Beside an arm wrestler's table a post gives the free hand something to pull on. The table's deck is 2 mm steel and too weak for it alone, so this part backs it up from below.

- The post stands on the deck and is held by an M10 bolt from underneath.
- Two cross rails run under the deck, with 180 mm between their faces. The post's axis is 60 mm behind the front one.
- A player pulls with 500 N toward the front rail, up to 136 mm above the deck's top.
- A side wall is 65 mm from the post's axis.
- The rails and the deck are steel and can be welded.
- 300 a year.

The pull tries to tip the post, so the plate has to carry a moment into both rails. With its middle 5 mm under the deck's top, the lever is 141 mm and the moment 70 N m. Across 180 mm that gives 390 N at each rail, and the largest bending is behind the post: 390 x 0.12 = 47 N m.

I make the plate 80 mm wide. Less the 11 mm bolt hole, 69 mm are left, and at 6 mm thick the section modulus is 414 mm³. The stress is about 113 MPa, half of what S235 stands. The 2 mm deck over the same width would see some 1,000 MPa.

The plate is 180 mm long and fills the gap between the rails, so its ends can be welded to them. It is a plain laser-cut flat with 3 mm corners. The 80 mm width stays 25 mm clear of the side wall.

The part in CadQuery (millimetres):

```python
"""Post plate. Spans two cross rails under the grip post.
X is measured from the post's axis, Y backward from the cabinet's front, and z = 0 is the plate's underside."""

import cadquery as cq

CLEAR = {3: 3.4, 4: 4.5, 5: 5.5, 6: 6.6, 8: 9, 10: 11, 12: 13.5}  # clearance holes, ISO 273 medium

TUBE = 40
POST_PLATE = (80, 6)
CROSS_RAILS_Y = (130, 350, 755)
POST_AT = (-284, 210)

wide, t = POST_PLATE
y0, y1 = CROSS_RAILS_Y[0] + TUBE / 2, CROSS_RAILS_Y[1] - TUBE / 2

plate = (
    cq.Workplane("XY", origin=(0, (y0 + y1) / 2, 0))
    .box(wide, y1 - y0, t, centered=(True, True, False))
    .edges("|Z")
    .fillet(3)
    .faces(">Z")
    .workplane(origin=(0, POST_AT[1], t))
    .hole(CLEAR[10])
)

result = plate
```
